- Sits on a micro servo inside a globe and spins the globe through a pinion.
- Datum: the servo's axis, at the end of its spline, where the gear's back lies.
- Pinion: 12 teeth, module 1.5, 20°, profile shift +0.3, 7 mm wide, at 30 mm centres. The globe must turn at least 360°.
- The servo turns ±90° and must never reach its own end tabs. Its spline has 20 teeth, so the horn can sit up to 9° off centre.
- A fixed 3 mm steel pin stands 15.5 mm from the axis, toward the pinion, with its end 0.5 mm behind the gear. The deck that holds it is 4.1 mm behind the gear.
- Cross horn: arms 30 and 17 mm overall, 4 mm wide, 1.4 mm thick; M2.5 screw.
- Stall torque 0.18 N m.
- The workshop has a router, a lathe and plastic printers with a 0.6 mm line; yearly need 50.

Thirty millimetres between centres and a 12-tooth pinion leave 28 teeth for this gear, a step-up of 2.33. A horn 9° off centre leaves the servo 81° each way, which still turns the globe 378°.

Two lugs on the back set that limit by meeting the steel pin. They start 86.6° either side of the pinion's direction: 81° plus 5.6° for the pin's radius. They are 3.6 mm high, so they overlap the pin by 3.1 mm and pass the deck with 0.5 mm to spare. At stall the pin takes 0.18 N m / 15.5 mm = 12 N.

The profile shift is -0.3, which balances the pinion's and keeps the centres standard. PETG is enough for a tooth load of 8.6 N, and the teeth are still 1.95 mm thick, three printed lines. The gear is 5 mm thick and printed on its outer face, with the lugs and the glued horn's pocket upward.

The model, in FreeCAD:

```python
"""Spin servo gear. At mid-travel +x faces the pinion and the stop pin.."""

import math
import FreeCAD as App
import Part
from FreeCAD import Vector

HORN_HUB_D = 7
HORN_T = 1.4
HORN_LONG, HORN_SHORT, HORN_ARM_W = 30, 17, 4  # cross horn
HORN_PLAY = 0.15  # round the horn in its pocket, filled with epoxy
HORN_SCREW_CLEAR = 2.7
PRESSURE_ANGLE = 20
SPIN_MODULE = 1.5
SPIN_TEETH = 28
PINION_SHIFT = 0.3
SPIN_BACKLASH = 0.15
SPIN_SERVO_TRAVEL = 81  # to either stop: half a spline tooth inside the servo's own 90
STOP_R = 15.5
STOP_PIN_D = 3
STOP_H = 3.6
SPIN_LUG_W, SPIN_LUG_ARC = 4, 25
SPIN_GEAR_T = 5


def gear_outline(module, teeth, backlash, shift=0, addendum=1):
    """Involute spur teeth, the first on +x."""
    alpha = math.radians(PRESSURE_ANGLE)
    pitch_r = module * teeth / 2
    base_r, root_r, tip_r = pitch_r * math.cos(alpha), pitch_r + module * (shift - 1.25), pitch_r + module * (shift + addendum)
    thickness = module * (math.pi / 2 + 2 * shift * math.tan(alpha)) - backlash / 2

    def half_angle(r):
        roll = math.acos(min(base_r / r, 1))
        return thickness / (2 * pitch_r) + math.tan(alpha) - alpha - math.tan(roll) + roll

    def polar(r, angle):
        return Vector(r * math.cos(angle), r * math.sin(angle), 0)

    def spline(points):
        curve = Part.BSplineCurve()
        curve.interpolate(points)
        return curve.toShape()

    radii = [root_r + (tip_r - root_r) * k / 6 for k in range(7)]
    step, root = 2 * math.pi / teeth, half_angle(root_r)
    edges = []
    for at in (k * step for k in range(teeth)):
        rising = [polar(r, at - half_angle(r)) for r in radii]
        falling = [polar(r, at + half_angle(r)) for r in reversed(radii)]
        edges += [
            spline(rising),
            Part.Arc(rising[-1], polar(tip_r, at), falling[0]).toShape(),
            spline(falling),
            Part.Arc(falling[-1], polar(root_r, at + step / 2), polar(root_r, at + step - root)).toShape(),
        ]
    return Part.Face(Part.Wire(edges))


def sector(radii, start, arc, height):
    """Part of a ring, from the start angle on, hanging below z = 0."""
    base, up = Vector(0, 0, -height), Vector(0, 0, 1)
    ring = Part.makeCylinder(radii[1], height, base, up, arc).cut(Part.makeCylinder(radii[0], height, base))
    return ring.rotated(Vector(0, 0, 0), up, start)


def slot_outline(length, width):
    """A slot along x, centred, with round ends."""
    r = width / 2
    x = length / 2 - r
    return Part.Face(Part.Wire([
        Part.LineSegment(Vector(-x, -r, 0), Vector(x, -r, 0)).toShape(),
        Part.Arc(Vector(x, -r, 0), Vector(x + r, 0, 0), Vector(x, r, 0)).toShape(),
        Part.LineSegment(Vector(x, r, 0), Vector(-x, r, 0)).toShape(),
        Part.Arc(Vector(-x, r, 0), Vector(-x - r, 0, 0), Vector(-x, -r, 0)).toShape(),
    ]))


def horn(play=0):
    up = Vector(0, 0, HORN_T)
    hub = Part.makeCylinder(HORN_HUB_D / 2 + play, HORN_T)
    long_arms = slot_outline(HORN_LONG + 2 * play, HORN_ARM_W + 2 * play).extrude(up)
    short_arms = slot_outline(HORN_SHORT + 2 * play, HORN_ARM_W + 2 * play).extrude(up)
    short_arms.rotate(Vector(0, 0, 0), Vector(0, 0, 1), 90)
    return hub.multiFuse([long_arms, short_arms]).removeSplitter()


def servo_gear(outline, thickness):
    """A gear for a servo's cross horn, which lies in a pocket in its back, z = 0."""
    gear = outline.extrude(Vector(0, 0, thickness))
    gear = gear.cut(horn(HORN_PLAY))
    return gear.cut(Part.makeCylinder(HORN_SCREW_CLEAR / 2, thickness + 2, Vector(0, 0, -1)))


radii = (STOP_R - SPIN_LUG_W / 2, STOP_R + SPIN_LUG_W / 2)
face = SPIN_SERVO_TRAVEL + math.degrees(math.asin(STOP_PIN_D / 2 / STOP_R))
gear = servo_gear(gear_outline(SPIN_MODULE, SPIN_TEETH, SPIN_BACKLASH, -PINION_SHIFT), SPIN_GEAR_T)
for start in (face, -face - SPIN_LUG_ARC):
    gear = gear.fuse(sector(radii, start, SPIN_LUG_ARC, STOP_H))

result = gear.removeSplitter()
Part.show(result)
```
